Five battery cables cross the bare top edge of a 4 mm metal bulkhead in a vehicle that shakes all day. Keep them off that edge and apart from each other.

Datum: the vehicle's centreline and the bulkhead's top edge, seen on its rear face, x to the right and z up. The cables cross square to the face:

- return, 8 mm, at (−67.5, 20)
- battery data, 3 mm, at (−53, 20)
- charging return, 5 mm, at (−40, 15)
- charging, 5 mm, at (−27, 15)
- supply, 8 mm, at (−14, 15)

A window in the bulkhead begins 25 mm below the edge. A frame rail stands at x = −95, and an electronics box hangs 51 mm above the edge. The cables are made up on the vehicle. Expect −25 to 55 °C and damp. One per vehicle, 100 a year.

The edge would saw through insulation, so the piece that holds the cables should be soft itself. I use 5 mm EPDM sheet, which stays flexible in the cold and doesn't conduct. Laser cutting makes it without a tool.

The pad is 100 x 50 mm. Its lower 20 mm lie on the bulkhead's face and are bonded there, ending 5 mm short of the window. The upper 30 mm stand above the edge and hold the cables. The lowest hole leaves 11 mm of rubber between cable and metal.

A hole of its cable's own diameter would close round the cable but not grip it, and the cable could slide and chafe. So each hole is 0.5 mm smaller than its cable: 7.5, 4.5 and 2.5 mm. The rubber then grips lightly. At least 6 mm of rubber stays between neighbours. The holes are closed, which keeps a cable from jumping out; in return the cables must be threaded before their terminals are crimped on. Corners are rounded to 6 mm so that they don't start to peel.

The model, in FreeCAD:

```python
"""Cable saddle. Carries the battery cables clear of the rear bulkhead's edge.

The bulkhead's top edge lies at z = 485 here, and its rear face at y = 291; y points forward.
"""

import FreeCAD as App
import Part
from FreeCAD import Vector

WAIST_Y = 470
TUBE = 30
RAIL_Z = 500
RAIL_FOOT = RAIL_Z - TUBE / 2
BULKHEAD = 4
BAY = 350
BAY_START = WAIST_Y - BAY / 2
SADDLE_CABLES = {"return": (-67.5, 505, 8), "charging return": (-40, 500, 5), "supply": (-14, 500, 8), "charging": (-27, 500, 5), "battery data": (-53, 505, 3)}  # x, z, diameter
width, height, radius = 100, 50, 6
face_y = BAY_START - BULKHEAD
thickness = 5
GRIP = 0.5  # each hole is this much smaller than its cable, so that the rubber holds it
cuts = [(x, z, d - GRIP) for x, z, d in SADDLE_CABLES.values()]

corner = Vector(-35 - width / 2, face_y - thickness, RAIL_FOOT + 5 - height / 2)
saddle = Part.makeBox(width, thickness, height, corner)
saddle = saddle.makeFillet(radius, [e for e in saddle.Edges if e.BoundBox.YLength > thickness / 2])

bores = [Part.makeCylinder(d / 2, thickness + 2, Vector(x, face_y + 1, z), Vector(0, -1, 0)) for x, z, d in cuts]
result = saddle.cut(bores)
Part.show(result)
```
